One fork-shaped mount serves two jobs in a robot's suspension: it holds the pivot of a wheel arm, and the upper eye of an oil damper. That takes 8,000 a year. From the centre of its mounting face, a 10 mm pin runs along x at z = 30. The arm is 41 mm wide over its bush flanges and the damper's eye is as wide. The plate behind has M5 threads at x = ±10, y = ±12 and 3 mm dowels at x = 0, y = ±17. The pin has to stay square within 0.2 degrees. When one wheel hits a sill, the arm twists the pin with 45 N·m about y and lifts it; the damper pulls with 300 N. Spray from the wheels reaches it.

A U folded from 4 mm steel gives two cheeks and a back in one piece. It is 50 mm wide outside and 42 inside, so both the arm and the damper's eye run with a little side play.

The twist becomes a pair of forces in the cheeks, 45,000/46 = 980 N, one pulling and one pushing. The back is what limits it: that pull acts 13 mm outside the screws, and over the 33 mm of steel left between their holes it gives about 145 MPa from the twist alone. S235 yields at 235; the arm's lift adds to the stress, so the joint is to be tested. With 3 mm sheet it would pass 250.

Screws in clearance holes can't hold the angle, so two dowels do. Their holes are reamed to 3.05 mm, and 0.05 mm of play over 34 mm is 0.08 degrees. The pin's own play in the cheeks, 0.05 mm over 50 mm, adds 0.06, so the pin can stand 0.14 degrees out, within the 0.2. Dowel holes of 3.1 mm would let it stand 0.17 + 0.06 = 0.23 degrees out. The smaller play takes up less than 0.05 mm of error in the dowels' spacing, so both holes are drilled and reamed in one setting. Both pin holes are reamed in line after bending, to 10.05 mm, because bending alone wouldn't align them. Zinc guards against spray.

CAD program (CadQuery, mm):

```python
"""Clevis. Its back is at z = 0 and its pin lies along X over the origin."""

import cadquery as cq

CLEVIS_H = 30
CLEVIS_W = 50
CLEVIS_T = 4
PIN_HOLE = 10.05
CLEVIS_SCREW_X, CLEVIS_SCREW_Y, CLEVIS_CHAMFER = 10, (-12, 12), 0.5
DOWEL_HOLE = 3.05
DOWEL_Y = (-17, 17)
CLEAR = {3: 3.4, 4: 4.5, 5: 5.5, 6: 6.6}
SIDES = (1, -1)

CLEVIS_HOLES = [(s * CLEVIS_SCREW_X, y) for y in CLEVIS_SCREW_Y for s in SIDES]

x, eye, end = CLEVIS_W / 2, 11, CLEVIS_SCREW_Y[1] + 10

# Sheet folded into a U; the inside radius of each bend is one thickness
inside = (
    cq.Workplane("XY", origin=(0, 0, CLEVIS_T))
    .box(CLEVIS_W - 2 * CLEVIS_T, 2 * end + 4, CLEVIS_H + eye, centered=(True, True, False))
    .edges("|Y and <Z")
    .fillet(CLEVIS_T)
)
clevis = (
    cq.Workplane("XY")
    .box(CLEVIS_W, 2 * (end + 1), CLEVIS_H + eye, centered=(True, True, False))
    .edges("|Y and <Z")
    .fillet(2 * CLEVIS_T)
    .cut(inside)
)

# Outline of the cheeks, seen along X
cheek = (
    cq.Workplane("YZ", origin=(-CLEVIS_W, 0, 0))
    .polyline([(end, -1), (end, 16), (8, CLEVIS_H + eye), (-8, CLEVIS_H + eye), (-end, 16), (-end, -1)])
    .close()
    .extrude(2 * CLEVIS_W)
    .edges("|X")
    .edges("(not >Z) and (not <Z)")
    .fillet(4)
    .edges("|X")
    .edges(">Z")
    .fillet(10)
)
clevis = clevis.intersect(cheek)

# Screw and dowel holes in the back
clevis = (
    clevis.copyWorkplane(cq.Workplane("XY", origin=(0, 0, CLEVIS_T)))
    .pushPoints(CLEVIS_HOLES)
    .hole(CLEAR[5])
    .copyWorkplane(cq.Workplane("XY", origin=(0, 0, CLEVIS_T)))
    .pushPoints([(0, y) for y in DOWEL_Y])
    .hole(DOWEL_HOLE)
)

# Pin holes, chamfered on the outside
for s, plane in zip(SIDES, ("YZ", "ZY")):
    clevis = (
        clevis.copyWorkplane(cq.Workplane(plane, origin=(s * x, 0, CLEVIS_H)))
        .pushPoints([(0, 0)])
        .cskHole(PIN_HOLE, PIN_HOLE + 2 * CLEVIS_CHAMFER, 90, depth=x)
    )

result = clevis
```
